Please design the rear half of a toy robot's head, 100,000 a year. Datum in mm: x from the middle, y back from the joint with the front half, z above the floor.

- Front half: its 1.8 mm rim lies 22 mm either side of the middle at z 290.6, 25.5 at 296, 27.5 at 304, 28.3 at 316, 26.3 at 328, 21.3 at 336, 14 at 341.5 and 6 at 344.2, where it ends. Round ears, 28 mm across and centred at z 312, reach x ±31. 5.2 mm threaded bosses, with tips at x ±13.5, z 298, y −8.8 and at x 0, z 337.3, y 1.2.
- Neck: an 18.4 mm hole in the torso's 1.8 mm top wall, upper face at z 289.6. Below it, a rib at z 281.9 to 283.9, bored 17.9, rubs on a 15.5 × 1.5 O-ring that the head carries. The head turns ±30° between ribs at x ±9. Four thin leads pass up the middle.
- Eye board: rear face at y −10.3, 32 × 22, centred at z 316. Support it from behind.
- Ear caps: barbed prongs at z 312, 3.8 thick and 6 high.
- Visor: swings about the ears at 35 mm inner radius. Raised, its rear edge rests 17° above the ear axis.

This half closes the head and also has to swivel, hold a board and stop the visor. One ABS moulding with a 1.8 mm wall, drawn straight back, does all of it.

Three 7.6 mm pillars take the front bosses 1.2 mm deep in sockets and carry the screw heads, so no screw shows from the front. Three posts, 2.4 mm at the tip, reach y −10.3 and back up the eye board.

The neck is half of a turned shape: an 18 mm journal, a 23 mm flange under the torso's wall, and a 15.6 mm seat for the O-ring. The rib squeezes the 1.5 mm cord into 1.15 mm, which gives the friction. A 12.4 mm bore passes the leads. A round-ended tab, 4 mm wide, meets the torso's ribs at 30°.

A ledge 8 mm wide with its top at z 322.2 catches the visor's edge, and a gusset under it takes the knocks. The prong holes are notches in the rim, half in each shell, so they need no slides.

CAD program (CadQuery, mm):

```python
"""Head back."""

import math
import cadquery as cq

WALL = 1.8
DRAFT = 1.0
PIN_DRAFT = 0.8
LEAN = END_LEAN = math.tan(math.radians(1.5))  # draft of lofted skins at the rim and at their ends
SKIRT = 1.0  # how far a loft reaches past its parting
ARCH_STEPS = 14
REACH = 50  # ribs and bosses run this far, until they meet the wall
SCREW = 2.6  # pan-head tapping screws
SPIGOT, SCREW_FLOOR = 1.2, 1.6  # a boss enters the socket of its mate, whose floor carries the screw's head
EAR_Z = 312
# height, half width, depth and fullness of the sections
HEAD = [(290.6, 22, 20, 2.3), (296, 25.5, 24, 2.3), (304, 27.5, 27, 2.3), (316, 28.3, 29.5, 2.3), (328, 26.3, 27, 2.3),
        (336, 21.3, 21, 2.2), (341.5, 14, 13, 2.1), (344.2, 6, 5.4, 2)]
EAR_BOSS = [(0, 18), (14.5, 18), (14, 27.5), (12.3, 30.6), (0, 31)]
EAR_ROOM = [(0, 19.8), (12.6028, 19.8), (12.2241, 26.9949), (11.2342, 28.8), (0, 29.2)]  # EAR_BOSS, moved inward by the wall
EAR_HOLE = 6.2
HEAD_SCREWS = [((-13.5, 298), 10), ((13.5, 298), 10), ((0, 337.3), 0)]  # place, and height of the joint between the bosses
NECK_Z = 289.6
SWIVEL = [(5, -2), (9, -2), (9, 2.4), (11.5, 2.55), (11.5, 5.35), (7.8, 5.5), (7.8, 7.8), (8.3, 8), (8.3, 8.9), (5, 9.1)]
SWIVEL_BORE = 12.4
EYE_BOARD_AT = 10.3
EYE_POSTS = [(-9, 324.5), (9, 324.5), (0, 306.8)]


def even(rows, count):
    """Rows at even steps, on curves that pass through the given ones without overshoot."""
    steps = [max(math.dist(a[:2], b[:2]), abs(a[2] - b[2])) for a, b in zip(rows, rows[1:])]
    rates = [[(q - p) / h for p, q in zip(a, b)] for a, b, h in zip(rows, rows[1:], steps)]
    slopes = [rates[0], *([2 * p * q / (p + q) if p * q > 0 else 0 for p, q in zip(a, b)] for a, b in zip(rates, rates[1:])), rates[-1]]
    out = []
    for i in range(count):
        s, k = i * sum(steps) / (count - 1), 0
        while k < len(steps) - 1 and s > steps[k]:
            s, k = s - steps[k], k + 1
        t, h = s / steps[k], steps[k]
        out.append([(1 + 2 * t) * (1 - t) ** 2 * a + t * (1 - t) ** 2 * h * p + t * t * (3 - 2 * t) * b + t * t * (t - 1) * h * q
                    for a, b, p, q in zip(rows[k], rows[k + 1], slopes[k], slopes[k + 1])])
    return out


def arch(z, width, high, n):
    """Points of a half section from one rim point to the other. n: 2 is an ellipse, 4 nearly square."""
    fine = []
    for k in range(241):
        t = math.pi * k / 240
        across = math.copysign(abs(math.cos(t)) ** (2 / n), math.cos(t))
        rise = (high + SKIRT) * math.sin(t) ** (2 / n) if 0 < k < 240 else 0
        fine.append(cq.Vector(-(width - LEAN * rise) * across, rise - SKIRT, z))
    run = [0]
    for p, q in zip(fine, fine[1:]):
        run.append(run[-1] + (q - p).Length)
    points, i = [fine[0]], 0
    for k in range(1, ARCH_STEPS):
        s = run[-1] * k / ARCH_STEPS
        while run[i + 1] <= s:
            i += 1
        points.append(fine[i] + (fine[i + 1] - fine[i]) * ((s - run[i]) / (run[i + 1] - run[i])))
    return [*points, fine[-1]]


def skull(inset=0.0, count=16):
    """Half of the head, lofted through its sections; inset moves the skin inward."""
    grid = [arch(*row) for row in even(HEAD, count)]
    wires = []
    for i, points in enumerate(grid):
        before, after = max(i - 1, 0), min(i + 1, count - 1)
        lean = END_LEAN * (1 - 2 * i / (count - 1))
        moved = []
        for j, p in enumerate(points):
            tangent = points[j + 1] - points[j - 1] if 0 < j < ARCH_STEPS else cq.Vector(0, 1, 0)
            normal = tangent.cross(grid[after][j] - grid[before][j]).normalized()
            normal = normal * math.copysign(1, normal.dot(cq.Vector(p.x, p.y + SKIRT, 0)))
            q = p - normal * inset
            if i in (0, count - 1):
                q = cq.Vector(q.x, q.y, p.z + (inset if i == 0 else -inset))
            moved.append(q + cq.Vector(0, 0, lean * q.y))
        step = sum((q - p).Length for p, q in zip(moved, moved[1:])) / ARCH_STEPS
        ways = [cq.Vector(LEAN, way, lean * way) * step for way in (1, -1)]
        curve = cq.Edge.makeSpline(moved, tangents=ways, parameters=list(range(ARCH_STEPS + 1)), scale=False)
        wires.append(cq.Wire.assembleEdges([curve, cq.Edge.makeLine(moved[-1], moved[0])]))
    return cq.Workplane(obj=cq.Solid.makeLoft(wires))


def ears(profile, radius):
    """Both ear bosses, from a profile (radius, height) with its outer corner rounded."""
    points = [(h, -r) for r, h in profile]
    outline = cq.Sketch().polygon([*points, points[0]]).vertices(">>X[-2]").fillet(radius)
    ear = cq.Workplane("XY", origin=(0, 0, EAR_Z)).placeSketch(outline).revolve(360, (0, 0, 0), (1, 0, 0))
    return ear.union(ear.mirror("YZ"))


def turned(at, profile):
    """A profile (radius, y) revolved about the line along y through a place (x, z)."""
    return cq.Workplane("XY", origin=(at[0], 0, at[1])).polyline(profile).close().revolve(360, (0, 0, 0), (0, 1, 0))


def pillar(at, level):
    """A boss with a socket for its mate; it carries the screw's head."""
    d = 2 * SCREW + 2.4
    socket = SCREW + 0.1
    wide = d / 2 + (REACH + level) * math.tan(math.radians(PIN_DRAFT))
    return turned(at, [(0, SPIGOT - level), (socket, SPIGOT - level), (socket, -level), (d / 2, -level), (wide, REACH), (0, REACH)])


def post(at):
    wide = 1.2 + (REACH + EYE_BOARD_AT) * math.tan(math.radians(PIN_DRAFT))
    return turned(at, [(0, -EYE_BOARD_AT), (1.2, -EYE_BOARD_AT), (wide, REACH), (0, REACH)])


def well(at, level, play=0.2):
    """Counterbore for a screw's head."""
    hole, head = (SCREW + play) / 2, SCREW + 0.05
    top, floor = SPIGOT - 0.2 - level, SPIGOT + SCREW_FLOOR - level
    wide = head + (REACH + level) * math.tan(math.radians(PIN_DRAFT))
    return turned(at, [(0, top), (hole, top), (hole, floor), (head, floor), (wide, REACH), (0, REACH)])


back = cq.Workplane("XY", origin=(0, 0, EAR_Z)).box(120, 80, 120, centered=(True, False, True))
front = back.translate((0, -80, 0))

# half shell, in whose room the bosses are left standing
skin = skull().union(ears(EAR_BOSS, 1)).intersect(back)
room = skull(WALL).union(ears(EAR_ROOM, 0.3))
inside = cq.Workplane("XY")
for at, level in HEAD_SCREWS:
    inside = inside.add(pillar(at, level))
for at in EYE_POSTS:
    inside = inside.add(post(at))
inside = inside.combine()
part = skin.cut(room.cut(inside)).union(inside.intersect(front))

# half of the neck's swivel
swivel = (
    cq.Workplane("XZ")
    .polyline([(r, NECK_Z - depth) for r, depth in SWIVEL])
    .close()
    .revolve(360, (0, 0, 0), (0, 1, 0))
    .intersect(back)
)
part = part.union(swivel)

# meets the stops in the torso
stop = (
    cq.Workplane("XY", origin=(0, 12.5, NECK_Z - 4))
    .box(4, 7, 2.4)
    .edges("|Z and >Y")
    .fillet(1.92)
)
part = part.union(stop)

# the raised visor rests on it
rest = (
    cq.Workplane("ZX", origin=(0, 27.6, EAR_Z + 9.1))
    .placeSketch(cq.Sketch().rect(2.2, 8).vertices().fillet(0.5))
    .extrude(8, taper=DRAFT)
)
part = part.union(rest)

# its gusset
triangle = (
    cq.Workplane("YZ")
    .polyline([(28, EAR_Z + 0.5), (36.5, EAR_Z + 9), (28, EAR_Z + 9)])
    .close()
    .extrude(2, both=True)
)
gusset = (
    cq.Workplane("ZX", origin=(0, 28.3, EAR_Z + 4.5))
    .rect(9, 1.8)
    .extrude(7.1, taper=DRAFT)
    .intersect(triangle)
)
part = part.union(gusset)

# screws, neck and ears
for at, level in HEAD_SCREWS:
    part = part.cut(well(at, level))
part = part.cut(cq.Workplane("XY", origin=(0, 0, NECK_Z - 11)).circle(SWIVEL_BORE / 2).extrude(15))
for x in (-30, 30):
    part = part.cut(cq.Workplane("ZX", origin=(x, -1, EAR_Z)).rect(EAR_HOLE, 6).extrude(3.1, taper=DRAFT))

result = part
```
